Four such plates, stacked at 2.5 pitch above a fixed contact, must draw in, split and cool the arc when a 200 A, 400 V switch pole opens; with 64 in a switch, 640,000 are needed a year. Two insulating cheeks 2 thick stand 14 apart and hold each plate in slots 6 x 1, centred 25 from the rotor axis, in a chute that begins 18 from that axis and leaves the top plate room up to 33.7. A pair of moving blades, 8 wide over both, passes midway between the cheeks and sweeps a radius of 28.2; the lowest plate's middle lies 19 above the axis.

Steel draws an arc toward itself because it is magnetic, so the plate is DC01. It is 1 thick, as the slots ask, which leaves gaps of 1.5 between plates. A flat blank without bends suits 640,000 a year: it is stamped, tumbled and zinc plated.

A notch 9.6 wide lets the blades through with 0.8 on each side, so the arc starts close to steel. The notch narrows to a vee between 23.5 and 27 from the axis. The steel closes in on both sides there, and pulls the arc deeper, away from the blades. At the lowest plate's underside the blade tips reach √(28.2² - 18.5²) = 21.3, more than 2 short of the vee. Behind it 5 mm of steel take up heat.

A tab on each side fills the cheek's thickness. It is 6.04 wide in a slot of 6, so the plate is pressed in and needs no other fixing. The outline is symmetrical and fits either way up.

CAD program (FreeCAD, mm):

```python
"""Arc plate."""

import FreeCAD as App
import Part
from FreeCAD import Vector

BUSH_PRESS = 0.04
TAB_T = 3
BLADE_T = 2.5
CHUTE_Y = (18, 35.5)
CHUTE_W = 18
CHEEK_T = 2
ARC_T = 1
ARC_BACK = 32
ARC_TAB, ARC_NOTCH, ARC_GAP = (22, 28), (23.5, 27), 0.8  # the notch ends in a vee; the gap is to the blades


def both(half):
    return (-half, half)


def wider(span, margin):
    return (min(span) - margin, max(span) + margin)


def patch(u, v):
    """Makes a rectangular plate over two spans."""
    return Part.makeBox(abs(u[1] - u[0]), abs(v[1] - v[0]), ARC_T, Vector(min(u), min(v), -ARC_T / 2))


notch = TAB_T / 2 + BLADE_T + ARC_GAP
plate = patch(both(CHUTE_W / 2 - CHEEK_T), (CHUTE_Y[0], ARC_BACK))
plate = plate.fuse(patch(both(CHUTE_W / 2), wider(ARC_TAB, BUSH_PRESS / 2)))

points = [(0, ARC_NOTCH[1]), (-notch, ARC_NOTCH[0]), (-notch, CHUTE_Y[0]), (notch, CHUTE_Y[0]), (notch, ARC_NOTCH[0])]
outline = Part.makePolygon([Vector(x, y, -ARC_T / 2) for x, y in points + points[:1]])
plate = plate.cut(Part.Face(outline).extrude(Vector(0, 0, ARC_T))).removeSplitter()

result = plate
Part.show(result)
```
